- One bay of a stretcher's cloth bed, between cross tubes 361.4 mm apart.
- Datum: the first tube's axis, x toward the next tube. The panel's ends are sewn to tube sleeves at x = 28 and 389.4 mm, and it lies over the second tube.
- Frame beside the bed: fixed links reach out to 145 mm from the middle, and moving links start at 148 mm. The cloth should hang between them and cover the fixed ones.
- In that 3 mm slit stand collars: 28 mm in diameter round each tube's axis, and 20 mm round a pivot at x = 181, 67 mm below the cloth.
- Some panels carry a 50 mm strap across, sewn on at x = 56.
- Load: up to half of a 200 kg casualty, 1,000 N.
- Wet, muddy, washed often. 180 a year.

The panel is a single piece of fabric, 1 mm thick and 361.4 mm long from seam to seam. It is cut hot, so that its edges are sealed and need no hem; a hem would be too thick for the slit.

The lying surface is 288.6 mm wide. On each side the cloth turns down into a skirt, 292.6 mm over both, which hangs 0.3 mm outside the fixed links and 1.7 mm inside the moving ones.

The skirt's length and depth follow from the collars. It starts at the first seam, 14 mm past the first tube's collar, and ends 50 mm before the second seam, 8 mm short of the next collar. It hangs 38 mm down, which leaves 19 mm above the middle pivot's collar. Both ends taper over 60 mm, so no loose corner hangs near the pivots when the frame folds.

The model, in build123d:

```python
"""Bed panel. x = 0 is the first seam, 28 mm past the first tube's axis; z = 0 is the cloth's underside, 15 mm above that axis."""

import math
from build123d import *

LINK, SLOPE = 188, 16  # from pivot to pivot, and the angle of the links when open
STEP = LINK * math.cos(math.radians(SLOPE))
LONG_TUBE = (20, 2.5, 3)
LAYER = LONG_TUBE[0]
INNER_Y = 125
COLLAR_Y = INNER_Y + LAYER
CLOTH = 1
SEAM_AT = 28
BED_W, SKIRT, SKIRT_GAP, SKIRT_TAPER = 2 * (COLLAR_Y + CLOTH + 0.3), 38, 22, 60
BED_PANEL = (2 * STEP, 0, 2 * STEP - SEAM_AT - SKIRT_GAP)


def make_panel(length, start, end):
    """Cloth from one seam to the next, with a skirt that hangs between the links on each side."""
    edge = BED_W / 2 - 2 * CLOTH
    with BuildPart() as panel:
        Box(length, 2 * edge, CLOTH, align=(Align.MIN, Align.CENTER, Align.MIN))
        for way in (-1, 1):
            with BuildSketch(Plane.YZ.offset(start)):
                with Locations((way * edge, -CLOTH)):
                    Circle(2 * CLOTH)
                    Circle(CLOTH, mode=Mode.SUBTRACT)
                    Rectangle(2 * CLOTH, 2 * CLOTH, align=(Align.MIN if way > 0 else Align.MAX, Align.MIN), mode=Mode.INTERSECT)
            extrude(amount=end - start)
            with BuildSketch(Plane.XZ.offset(way * (edge + 1.5 * CLOTH))):
                Polygon((start, -CLOTH), (start + SKIRT_TAPER, -SKIRT), (end - SKIRT_TAPER, -SKIRT), (end, -CLOTH), align=None)
            extrude(amount=CLOTH / 2, both=True)
    return panel.part


result = make_panel(*BED_PANEL)
```
